Water leaves a pool cleaner through a 70 mm upright duct in its deck, and a 12 mm test finger must not reach the impeller there. The datum is the point where the duct's axis meets the deck, which rises forward at 12°. The impeller's top is 26 mm below, and two 3.5 mm screws have their seats 12.9 mm below, 42 mm from the axis at 120° to either side of forward. A handle's bar crosses 34 mm above, its rear face 9 mm ahead of the axis, and the jet should pass behind it and help push the cleaner forward. The piece must be removable to clear the impeller, lie flush with the deck and stand sun and chlorine; 20,000 a year.

Five louvres, 13 mm high and 2 thick, measured level, lean back by 30°. They turn the jet so that most of it passes behind the bar and its reaction pushes the cleaner forward. The clear gap between them is 9.6 mm, and beside the ring it narrows to under 7, too little for the test finger, and a cross spine stiffens them.

Each louvre covers 9.5 mm in plan at a pitch of 11.7. Seen from above, 2.2 mm stay open between neighbours, so two mould halves can meet there in a zigzag and no slide is needed. Leaning them much further would close that gap.

The ring round them continues the duct, and its top is cut to the deck's slope, so nothing stands proud. Two ears carry the screws in wells that open upward. Undoing them lifts out the guide alone and bares the impeller. ASA is chosen because this face lies in the sun.

The model, in CadQuery:

```python
"""Outlet guide. Finger guard, flush with the deck; two screws free it, and the impeller under it. Its louvres throw the jet back, past the handle,
so that it also pushes the robot on.
X runs forward from the cleaner's tail, Y to the left, Z up from its tread; the duct's axis meets the deck at (220, 0, 216.4)."""

import math
import cadquery as cq


def sin(angle):
    return math.sin(math.radians(angle))


def cos(angle):
    return math.cos(math.radians(angle))


def tan(angle):
    return math.tan(math.radians(angle))


def polar(centre, radius, angle):
    return centre[0] + radius * cos(angle), centre[1] + radius * sin(angle)


WALL = 2.5
DRAFT = 1
RIB_DRAFT = 0.6
MEDIUM = 3.5  # screws for plastics
CLEAR = {MEDIUM: 3.9}
SLOPE = 12
DECK_Z = 169.6
BROW_R = 25
HANDLE_TOP = 268.3
HANDLE_FRONT_X = 240.5
HANDLE_ANGLE = 49.5
HANDLE_PROUD = 3.6
PUMP_X = 220
OUTLET_D = 70
GUIDE_DEPTH = 16
GUIDE_PCD, GUIDE_ANGLES, GUIDE_EAR, GUIDE_EAR_Z = 84, (-120, 120), 11.4, 203.5
LOUVRES, LOUVRE_LEAN, LOUVRE_HEIGHT, LOUVRE_THICK = 5, 30, 13, 2


def slab(points):
    """A side view (x, z) extruded across the body."""
    return cq.Workplane("XZ").polyline(points).close().extrude(200, both=True)


def cone(at, d, start, end, draft=0):
    """Round, d across at level start, narrowing toward level end by the draft."""
    base, height = cq.Plane((at[0], at[1], start), (3, 4, 0), (0, 0, end - start)), abs(end - start)
    if draft:
        solid = cq.Solid.makeCone(d / 2, d / 2 - height * tan(draft), height)
    else:
        solid = cq.Solid.makeCylinder(d / 2, height)
    return cq.Workplane(obj=solid.moved(cq.Location(base)))


def sloped(z0, x):
    return z0 + x * tan(SLOPE)


def crossing(p, angle, q, other):
    """Where the line through p at one angle meets that through q at the other."""
    run = ((q[0] - p[0]) * sin(other) - (q[1] - p[1]) * cos(other)) / sin(other - angle)
    return polar(p, run, angle)


def below(z0):
    """All that lies under a sloping level."""
    return slab([(-100, -100), (550, -100), (550, sloped(z0, 550)), (-100, sloped(z0, -100))])


def skin():
    """The room under the deck and its rounded brow."""
    front = (HANDLE_FRONT_X - HANDLE_PROUD / sin(HANDLE_ANGLE), HANDLE_TOP)
    brow = crossing(front, -HANDLE_ANGLE, (0, DECK_Z), SLOPE)
    profile = [(100, 100), polar(brow, 100, -HANDLE_ANGLE), brow, (100, sloped(DECK_Z, 100))]
    return slab(profile).edges(">Z").fillet(BROW_R)


GUIDE_SCREWS = [polar((PUMP_X, 0), GUIDE_PCD / 2, a) for a in GUIDE_ANGLES]


def guide_ears(width, top, bottom):
    """Round the outlet guide's screws, from the duct's wall outward."""
    inner, outer = OUTLET_D / 2 + 1, (GUIDE_PCD + width) / 2
    outline = (
        cq.Sketch()
        .push([((inner + outer) / 2, 0)])
        .rect(outer - inner, width)
        .reset()
        .vertices(">X")
        .fillet(width / 2 - 0.2)
    )
    ear = (
        cq.Workplane(cq.Plane((PUMP_X, 0, top), (1, 0, 0), (0, 0, -1)))
        .placeSketch(outline)
        .extrude(top - bottom, taper=RIB_DRAFT)
    )
    return [ear.rotate((PUMP_X, 0, 0), (PUMP_X, 0, 1), a) for a in GUIDE_ANGLES]


def guide_body():
    """The outlet guide's ring and ears."""
    body = cone((PUMP_X, 0), OUTLET_D + 2 * (WALL + 0.2), 230, 180, RIB_DRAFT).cut(below(DECK_Z - GUIDE_DEPTH))
    for ear in guide_ears(GUIDE_EAR, 220, GUIDE_EAR_Z):
        body = body.union(ear)
    return body


def louvres():
    """The corners of each louvre in the side view: lower rear, lower front, upper front, upper rear."""
    pitch, lean, half = OUTLET_D / (LOUVRES + 1), LOUVRE_HEIGHT * tan(LOUVRE_LEAN) / 2, LOUVRE_THICK / 2
    places = [(x, sloped(DECK_Z, x - lean - half)) for x in (PUMP_X + pitch * (k - (LOUVRES - 1) / 2) for k in range(LOUVRES))]
    return [[(x + lean - half, z - LOUVRE_HEIGHT), (x + lean + half, z - LOUVRE_HEIGHT), (x - lean + half, z), (x - lean - half, z)]
            for x, z in places]


def under_louvres():
    """The room that is open from below; the walls are drafted downward in it, and upward in the rest."""
    zigzag = [p for corners in louvres() for p in (corners[3], corners[1])]
    rear, front = ([(x, sloped(DECK_Z - GUIDE_DEPTH, x)) for x in xs] for xs in ((170, zigzag[0][0] - 1), (zigzag[-1][0] + 1, 270)))
    return slab([(170, 140), *rear, *zigzag, *front, (270, 140)])


low, top = 190, 228
r, centre, lower = OUTLET_D / 2, (PUMP_X, 0), under_louvres()


def spine(root, tip):
    """The rib along the middle, 2.4 thick at level root and drafted toward level tip."""
    thick = 2.4 / 2
    thin = thick - abs(tip - root) * tan(RIB_DRAFT)
    return (
        cq.Workplane("YZ", origin=(PUMP_X, 0, 0))
        .polyline([(-thick, root), (thick, root), (thin, tip), (-thin, tip)])
        .close()
        .extrude(r + 1, both=True)
    )


guide = (
    guide_body()
    .cut(cone(centre, OUTLET_D - 0.6, top, low, -RIB_DRAFT).intersect(lower))
    .cut(cone(centre, OUTLET_D - 0.4, low, top, -RIB_DRAFT).cut(lower))
)
for corners in louvres():
    guide = guide.union(slab(corners).intersect(cone(centre, OUTLET_D + 2, low, top)))
guide = guide.union(
    spine(top, low).intersect(lower).union(spine(low, top).cut(lower)).cut(below(DECK_Z - GUIDE_DEPTH))
)
guide = guide.intersect(skin())
for p in GUIDE_SCREWS:
    guide = guide.cut(cone(p, 7.2, GUIDE_EAR_Z + WALL, 220, -DRAFT))
    guide = guide.cut(cone(p, CLEAR[MEDIUM], GUIDE_EAR_Z - 1, GUIDE_EAR_Z + WALL + 1))

result = guide
```
